All cables and air lines enter a robot's base through this plate on its back. Datum: middle of the base at table level, y across, z up.

The base's rear face is 102 mm wide and 160 high, with M4 threads at y ±41, z 17, 83 and 148. Its opening spans y ±35, z 12 to 144; whatever stands inside must fit through it.

The plate carries:
- two M20 cable glands, 26 mm across flats, with 24 mm nuts inside;
- three M12 air bulkheads with 14 mm nuts;
- a 15-pin D-sub fitted from outside: body 27.2 × 10.6, two M3 posts 33.3 apart;
- an M4 earth stud pressed in from outside, with bare metal round it.

Someone may tug a cable with 100 N. The plate comes off for service with everything attached. Needed: 4,000 a year, for dry halls.

A flat plate with many openings suits laser cutting: 3 mm DC01 steel, 100 × 157 mm, which stays 1 mm inside the base's edges at the top and sides and 2 mm off the table.

A 100 N tug at a gland bends the plate between screws 82 mm apart: 2,050 N mm. At the upper gland the holes below and above leave a strip of 48.6 mm; less the gland's own 20.4 mm hole that gives about 48 MPa, so 3 mm is ample. It also gives the M3 posts six turns of thread, so they need no nuts.

The glands sit on the centre line at z = 31 and 68. At 37 mm apart, their hexagons, 30 mm over corners, can be turned singly. The D-sub stands upright at y = −17, beside two air ports at y = 26; the third port is on the centre line at z = 96. All lie inside the opening.

The stud hole at (24, 24) is reamed to 4 mm and masked when the plate is painted.

The part in CadQuery (millimetres):

```python
"""Connector plate."""

import cadquery as cq

CLEARANCE = {3: 3.4, 4: 4.5, 8: 9}

SHEET = 3
PANEL_SCREWS = [(side * 41, z) for z in (17, 83, 148) for side in (1, -1)]
PANEL_HALF, PANEL_Z = 50, (2, 159)
GLANDS, GLAND_THREAD = [(0, 31), (0, 68)], 20
PANEL_AIR, PORT_THREAD, PANEL_SOCKET, PANEL_EARTH = [(26, 130), (26, 108), (0, 96)], 12, (-17, 112), (24, 24)
DSUB_CUT = (28, 11.2)
DSUB_POSTS = 33.3


def socket_cutout(at):
    return (
        cq.Workplane("XY")
        .center(*at)
        .rect(DSUB_CUT[1], DSUB_CUT[0])
        .extrude(SHEET)
        .edges("|Z")
        .fillet(2)
    )


def panel_blank():
    """The connector plate, with the base's y and z as its x and y; its outer face is z = 0."""
    return (
        cq.Workplane("XY")
        .center(0, sum(PANEL_Z) / 2)
        .rect(2 * PANEL_HALF, PANEL_Z[1] - PANEL_Z[0])
        .extrude(SHEET)
        .edges("|Z")
        .fillet(2)
        .cut(socket_cutout(PANEL_SOCKET))
        .faces(">Z")
        .workplane(origin=(0, 0, SHEET))
        .pushPoints(PANEL_SCREWS)
        .hole(CLEARANCE[4])
        .pushPoints(GLANDS)
        .hole(GLAND_THREAD + 0.4)
        .pushPoints(PANEL_AIR)
        .hole(PORT_THREAD + 0.3)
    )


PANEL_POST_TAPS = [(PANEL_SOCKET[0], PANEL_SOCKET[1] + side * DSUB_POSTS / 2) for side in (1, -1)]

result = (
    panel_blank()
    # earth stud
    .pushPoints([PANEL_EARTH])
    .hole(4)
    # jack posts
    .pushPoints(PANEL_POST_TAPS)
    .hole(3)
)
```
